A rehabilitation glove closes over the heel of the hand with two cloth flaps, and this part holds them together. Take the cuff edge and the inner flap's free edge as datums: the flaps overlap from 0 to 49 mm along the hand and from 0 to 30 mm across it. The overlap's corners are rounded by up to 22 mm. The part belongs to the outer flap and grips the looped face of the inner one, with 1 mm between the two. A helper draws the flap shut with about 30 N in the plane of the cloth, opens it at every session, and washes it weekly. 20,000 are needed a year.

The joint must hold 30 N in shear, peel open by hand and fill a 1 mm gap. Hook tape 1 mm thick does all three against a looped face, and needs only a die cut.

The patch is 34 x 18 mm, or 6.1 cm². At 25 N/cm² in shear it holds about 150 N, five times the pull. The surplus allows for a flap laid on crookedly, when only part of the patch meets the loops.

It could be larger, but the overlap's corners are well rounded, and hooks that stick out past the cloth scratch skin and catch sleeves. At this size it can sit several millimetres inside every edge. Its own corners have a radius of 1.5 mm, so there is no sharp point to lift first when the flap is peeled.

The part in FreeCAD (millimetres):

```python
"""Flap hook. Origin in the middle of the face that lies on the outer flap, 25 mm from the cuff edge and 16 mm from the inner flap's free edge.
X runs along the hand, away from the cuff, and Y across it, away from that free edge; the hooks face -Z."""

import FreeCAD as App
import Part
from FreeCAD import Vector

TAPE = 1

FLAP_HOOK_SIZE = (34, 18)

long, wide = FLAP_HOOK_SIZE
patch = Part.makeBox(long, wide, TAPE, Vector(-long / 2, -wide / 2, -TAPE))
corners = [e for e in patch.Edges if abs(e.BoundBox.ZLength - TAPE) < 0.01]

result = patch.makeFillet(1.5, corners)
Part.show(result)
```
